A 6.85 kg drone stands on four separate legs, each held at its upper end only.

- Upper end: clamped in a split socket, bore 10.05 mm, 23 mm deep.
- Lower end: a rubber cap with a ball-shaped tip pushes on, bore 9.7 mm. The leg ends at the ball's centre, 269.6 mm from the socket's mouth along the leg.
- The leg stands 30° from upright.
- Worst landing: 0.5 m/s on two legs. Each takes 0.43 J as well as half the weight, and must spring back straight.
- Outdoor use, wet grass and concrete.
- 240 a year, plus spares; a bent leg should be cheap to replace.

Socket and cap fix the diameter at 10 mm and the length at 269.6 + 23 = 292.6 mm. What remains is how the leg absorbs the landing: it is a cantilever spring.

With a 1 mm wall, an aluminium tube gives 3.15 N/mm at its foot. To store 0.43 J on top of the weight's share, it takes about 72 N across its axis and bends 23 mm. At the socket's mouth that is 19.3 N·m, or 330 MPa. Common 6061-T6 yields below 280 MPa and would stay bent, so I choose drawn 7075-T6, which yields at about 480 MPa.

A plain sawn length needs no holes, and so has no weak point where the bending is greatest. The clamp and the rubber cap both grip by friction. Anodising protects it in wet use. A bent leg is replaced by loosening its clamp.

The model, in FreeCAD:

```python
"""Leg. Its upper end, at the bottom of the socket's bore, is at z = 0, and it runs down to -z; the socket's mouth is at z = -23."""

import FreeCAD as App
import Part
from FreeCAD import Vector
from math import cos, radians

LEG_D = 10
LEG_WALL = 1
LEG_LEAN = 29
LEG_SPLAY = 9
LEG_DEPTH = 23
SOCKET_Z = 230
MOUTH = (34, 9)
FOOT_D = 12
LEG_L = round(((SOCKET_Z - FOOT_D / 2) / cos(radians(LEG_SPLAY)) + MOUTH[1]) / cos(radians(LEG_LEAN)) + LEG_DEPTH, 1)

leg = Part.makeCylinder(LEG_D / 2, LEG_L, Vector(0, 0, -LEG_L))
leg = leg.cut(Part.makeCylinder(LEG_D / 2 - LEG_WALL, LEG_L + 2, Vector(0, 0, -LEG_L - 1)))

result = leg
Part.show(result)
```
